Two chain sheaves run on one fixed axle, one either side of a steel crosshead. This part keeps each sheave's bearing at its distance from the crosshead.

- Axle: Ø30, ground.
- Distance from the crosshead's face to the bearing's inner ring: 8.5 mm.
- The inner ring's end face reaches out to Ø41. Beyond it are the seal and the turning outer ring, which must not be touched.
- Screws in the axle's two ends clamp bearings, spacers and crosshead together, with up to about 25 kN.
- The chain's pull goes through the bearing into the axle, not through this part.
- It must slide on by hand.
- 400 a year, two per truck.

Only clamping force passes through here, so a plain turned ring in S235 will do. Its length is the 8.5 mm asked for, with both faces turned square, as a tilted face would tilt the bearing's ring.

The bore of 30.3 slides over the axle with 0.3 mm of play. The outside is Ø38, which stays 1.5 mm inside the rim of the inner ring's face, clear of the seal.

All edges are broken by 0.5 mm, so that no burr lifts the ring off its neighbours. That leaves a contact face from Ø31.3 to Ø37, or 306 mm². With 25 kN of clamping it sees 82 MPa, against 225 MPa of yield stress in bar of this thickness.

The part in FreeCAD (millimetres):

```python
"""Sheave spacer."""

import FreeCAD as App
import Part
from FreeCAD import Vector

CROSSHEAD_W = 75


def turn(profile):
    """Revolves (radius, height) corners."""
    points = [Vector(r, 0, z) for r, z in profile]
    face = Part.Face(Part.makePolygon(points + points[:1]))
    return face.revolve(Vector(0, 0, 0), Vector(0, 0, 1), 360)


def ring(bore, d, z0, z1, edge=0.5):
    """The profile of a ring with broken edges."""
    a, b = bore / 2, d / 2
    return [(a, z0 + edge), (a + edge, z0), (b - edge, z0), (b, z0 + edge), (b, z1 - edge), (b - edge, z1), (a + edge, z1), (a, z1 - edge)]


BEARING_X = (46, 69.8)
bore = 30.3
d = 38
width = BEARING_X[0] - CROSSHEAD_W / 2
edge = 0.5

result = turn(ring(bore, d, 0, width, edge))
Part.show(result)
```
